- Carries a finger knob's torque, up to 15 N mm, to a toothed ring that turns the lenses in a trial frame. One knob turn should give 45° at the ring.
- Positions run outward along the shaft from the ring's centre.
- Ring: 72 face teeth, module 0.5, 20° pressure angle, between radii 17.8 and 20.5; tooth tips 1.95 mm from the shaft's axis.
- Gear room: radius 3.3, from a cap at 17.9 to a thrust face at 21.2.
- Bearing: plastic bore Ø2.6, from 21.2 to 33.3. The part goes in from the ring side, outward.
- A spring under the knob pulls outward with 4 N.
- Knob: plastic, bore Ø2.2, gripping from 38.5 to 43, pressed on and never removed.
- 60,000 a year.

Forty-five degrees per turn against 72 teeth means 9 teeth. Gear and shaft are one piece of free-cutting brass, turned and hobbed, then nickel-plated, so only the knob's press fit has to carry the torque.

So few teeth would be undercut at the root; a profile shift of 0.4 avoids most of that. The pinion is Ø5.8 and 2.6 mm long, and covers the ring's teeth from 18.2 outward. At 15 N mm the tooth force is 15 / 2.25 = 6.7 N.

A shoulder of Ø3.4 takes the spring's pull on the thrust face. It is smaller than the tooth roots, Ø3.65, so the hob can run out over it. Inward, the pinion has 0.3 mm to the cap.

The shaft is Ø2.5 in its Ø2.6 bore. The far end is turned down to Ø2.22 and knurled to about Ø2.46: small enough to pass the bearing, yet 0.26 mm tight in the knob. Its tip is chamfered to start the press fit.

CAD program (OpenSCAD, mm):

```openscad
// Pinion shaft. z = 0 is the shoulder that bears in the gear pocket. The stub at
// the far end is drawn plain, at Ø2.22; its knurl, to about Ø2.46 over the last
// 4.5 mm, is not modelled.

$fn = 96;

POCKET_END = 21.2;
SHAFT_D = 2.5;
SHAFT_END = 43;
LEAD_IN = 0.3;
STUB_D = 2.22;
STUB_L = 5.6;
SHOULDER_D = 3.4;
SHOULDER_L = 0.4;
MODULE = 0.5;
PRESSURE = 20;
PINION_TEETH = 9;
SHIFT = 0.4;
PINION_D = 5.8;
PINION_L = 2.6;
BASE_R = MODULE * PINION_TEETH / 2 * cos(PRESSURE);
TOOTH_TIPS = MODULE * (PINION_TEETH / 2 + SHIFT - 1);  // of the face gear, from the pinion's axis
FLANK_STEPS = 15;
eps = 0.01;

function polar(r, angle) = [r * cos(angle), r * sin(angle)];

// Involute function, in degrees.
function involute(angle) = tan(angle) * 180 / PI - angle;

// Half the angle that a pinion tooth spans at radius r, in degrees.
function tooth_angle(r) =
    (90 + 2 * SHIFT * tan(PRESSURE) * 180 / PI) / PINION_TEETH
    + involute(PRESSURE) - involute(acos(BASE_R / r));

module tooth() {
    radii = [for (k = [0 : FLANK_STEPS]) BASE_R + (PINION_D / 2 - BASE_R) * pow(k / FLANK_STEPS, 2)];
    low = [for (r = radii) polar(r, -tooth_angle(r))];
    high = [for (k = [FLANK_STEPS : -1 : 0]) polar(radii[k], tooth_angle(radii[k]))];
    polygon(concat([[0, 0]], low, [[PINION_D / 2, 0]], high));
}

module pinion() {
    translate([0, 0, -SHOULDER_L - PINION_L])
        linear_extrude(PINION_L) {
            circle(TOOTH_TIPS - MODULE / 4);
            for (k = [0 : PINION_TEETH - 1])
                rotate(k * 360 / PINION_TEETH)
                    tooth();
        }
}

module stub() {
    length = SHAFT_END - POCKET_END;
    rotate_extrude()
        polygon([
            [0, 0],
            [STUB_D / 2, 0],
            [STUB_D / 2, length - LEAD_IN],
            [STUB_D / 2 - LEAD_IN, length],
            [0, length]
        ]);
}

module shaft() {
    stub();
    translate([0, 0, -eps])
        cylinder(d = SHAFT_D, h = SHAFT_END - STUB_L - POCKET_END + eps);
    translate([0, 0, -SHOULDER_L - eps])
        cylinder(d = SHOULDER_D, h = SHOULDER_L + eps);
    pinion();
}

shaft();
```
